The outer left wing panel of a drone needs its upper skin, 50 a year, all interchangeable. Positions in mm: x aft from the straight leading edge, y outward from the aircraft's centre, z up from the chord plane.

- Section: NACA 3413, thickened to a 3 mm trailing edge. Chord 271 to y 665, then tapering to 211 at y 1250.
- The skin runs from y 445.3 to 1214, and ends 60 ahead of the trailing edge. It is bonded to the lower skin at z 0.4.
- Ribs, 3 thick, at y 446.8, 555, 655, 800 and 1060.
- A 22 mm square spar, centred at x 88, z 7.7, runs out to y 900. A 3 mm web continues to y 1209 with its rear face at x 76.9.
- A servo lies between y 800 and 925.
- Air load 575 Pa on average; handling, sun, rain.

The skin gives the wing its shape and passes air load to ribs and spar, so it needs to be light and repeatable. I mould it in rigid foam and paint it. One mould gives spare skins the same shape.

The whole piece lies above one flat bonding face at z 0.4, where the mould parts, and the hollow opens downwards. The skin is 3.5 mm thick. At the rear and the tip a 4 mm land is left for glue.

Between the ribs, pads thicken it to about 6 mm or more. Inboard they come down to the spar's top face and bed it as far as y 800, so a hand on the wing presses on the spar as well as on foam. Where pads lie on both sides of a rib, the gap between them is the rib's thickness plus glue, and locates it. The servo's bay has no pad, which leaves its height free. Foam dents, so the panel should not be gripped hard.

The model, in CadQuery:

```python
"""Wing upper shell left. Here x runs aft from the aircraft's nose, so the leading edge is at x 372, and the left wing lies toward -y."""

import math
import cadquery as cq

BOND = 0.15  # glue line
FIT = 0.3  # play of cut and printed slots and sockets
PLY = 3
SKIN, LAND, SPLIT = 3.5, 4, 0.4  # wall, bonding land, seam above the chord
TRAILING = 3  # the least trailing edge that foam fills
JOINT_Y = 445
THICK, CAMBER, NOSE = 0.13, 0.03, 8
STATIONS = ((0, 372, 643, 579), (665, 372, 643, 579), (1250, 372, 583, 519))
TIP, ROOT, HOLLOW_END = 1220, JOINT_Y + FIT, 1210
SPAR_X = 460
SPAR_Z = 7.7
SPAR = 22
SPAR_END = 900
TORQUE_X = 412
PAD_WALL, PAD_FRONT, PAD_MARGIN, SERVO_BAY_END = 6.4, 424, 36, 925
PANEL_RIB_Y = (555, 655)
OUTER_RIB_Y = 800
TIP_RIB_Y = 1060


def about(size, middle=0):
    return middle - size / 2, middle + size / 2


def slab(x, y, z):
    """A box between pairs of limits."""
    return cq.Workplane("XY").box(x[1] - x[0], y[1] - y[0], z[1] - z[0], centered=False).translate((x[0], y[0], z[0]))


def plan(y):
    """Leading edge, trailing edge and the hollow's rear wall at span y."""
    a, b = STATIONS[-2:] if y > STATIONS[-2][0] else STATIONS[:2]
    return [u + (v - u) * (y - a[0]) / (b[0] - a[0]) for u, v in zip(a[1:], b[1:])]


def ordinate(u, chord, side):
    """Height of a NACA four-digit section's upper (1) or lower (-1) face at a share u of its chord."""
    half = 5 * THICK * (0.2969 * math.sqrt(u) - 0.126 * u - 0.3516 * u ** 2 + 0.2843 * u ** 3 - 0.1036 * u ** 4)
    camber = CAMBER * (1 - ((u - 0.4) / (0.4 if u < 0.4 else 0.6)) ** 2)
    return chord * (camber + side * half) + side * u * TRAILING / 2


def height(x, y, side, wall):
    lead, trail, _ = plan(y)
    here, beyond = (ordinate((v - lead) / (trail - lead), trail - lead, side) for v in (x, x + 0.1))
    return here - side * wall * math.hypot(1, (beyond - here) / 0.1)


def aerofoil(y):
    lead, trail, _ = plan(y)
    chord = trail - lead
    shares = [(i / 14) ** 2 for i in range(15)]
    faces = [[cq.Vector(lead + u * chord, y, ordinate(u, chord, side)) for u in shares] for side in (1, -1)]
    upper, lower = (cq.Edge.makeSpline(points, parameters=list(range(15))) for points in faces)
    return cq.Wire.assembleEdges([upper, cq.Edge.makeLine(faces[0][-1], faces[1][-1]), lower])


def spans(y0, y1):
    return [y0, *(s[0] for s in STATIONS[1:-1] if y0 < s[0] < y1), y1]


def loft(wires):
    return cq.Workplane(obj=cq.Solid.makeLoft(wires, ruled=True))


def panel(y0, y1):
    """The outside of a wing panel from y0 to y1."""
    return loft([aerofoil(y) for y in spans(y0, y1)])


def lining(y, wall, ends=None):
    """The outline of a panel's hollow at span y."""
    lead, _, rear = plan(y)
    first, last = ends or (lead + NOSE + wall - SKIN, rear - wall + SKIN)
    steps = [(i / 12) ** 1.5 for i in range(13)]
    places = [first + (last - first) * step for step in steps]
    upper, lower = ([cq.Vector(x, y, height(x, y, side, wall)) for x in places] for side in (1, -1))
    return cq.Wire.assembleEdges([
        cq.Edge.makeSpline(upper, parameters=steps), cq.Edge.makeLine(upper[-1], lower[-1]),
        cq.Edge.makeSpline(lower, parameters=steps), cq.Edge.makeLine(lower[0], upper[0])])


def hollow(y0, y1):
    return loft([lining(y, SKIN) for y in spans(y0, y1)])


def lid(y0, y1):
    """The space of a panel's upper shell; the lower shell keeps the solid trailing edge and the tip."""
    corners = [(0, y0), *((plan(y)[2] + LAND, y) for y in spans(y0, y1)), (0, y1)]
    return cq.Workplane("XY", origin=(0, 0, SPLIT)).polyline(corners).close().extrude(40)


WIDE = about(400)
TIP_SPAR_X = SPAR_X - SPAR / 2 - BOND  # its rear face


def bays(*members):
    """The spans between ribs or hardpoints, given by their y and thickness, less the glue lines."""
    return [(a + t / 2 + BOND, b - u / 2 - BOND) for (a, t), (b, u) in zip(members, members[1:])]


def padded_room(y0, y1, pads):
    """A wing's hollow, less the skins' pads. pads: front, rear and span of each."""
    between = loft([lining(y, PAD_WALL, (TORQUE_X, plan(y)[2] - LAND)) for y in spans(y0 - 1, y1 + 1)])
    between = between.intersect(slab((0, 1000), (y0 - 2, y1 + 2), about(SPAR + FIT, SPAR_Z)))
    spar = slab(about(SPAR + FIT, SPAR_X), (y0, SPAR_END), about(SPAR + FIT, SPAR_Z))
    room = hollow(y0, y1)
    for front, rear, span in pads:
        room = room.cut(slab((front, rear), span, WIDE).cut(between).cut(spar))
    return room


def outer_room():
    inner = bays((ROOT + PLY / 2, PLY), *((y, PLY) for y in (*PANEL_RIB_Y, OUTER_RIB_Y)))
    outer = bays((SERVO_BAY_END, 0), (TIP_RIB_Y, PLY), (HOLLOW_END - PAD_MARGIN, 0))
    pads = [(front, plan(span[1])[2] - PAD_MARGIN, span) for front, group in ((PAD_FRONT, inner), (TIP_SPAR_X + BOND, outer)) for span in group]
    return padded_room(ROOT - 1, HOLLOW_END, pads)


shape = (
    panel(ROOT, TIP)
    .intersect(lid(ROOT - 1, HOLLOW_END + LAND))
    .cut(outer_room())
)

result = shape.mirror("XZ")
```
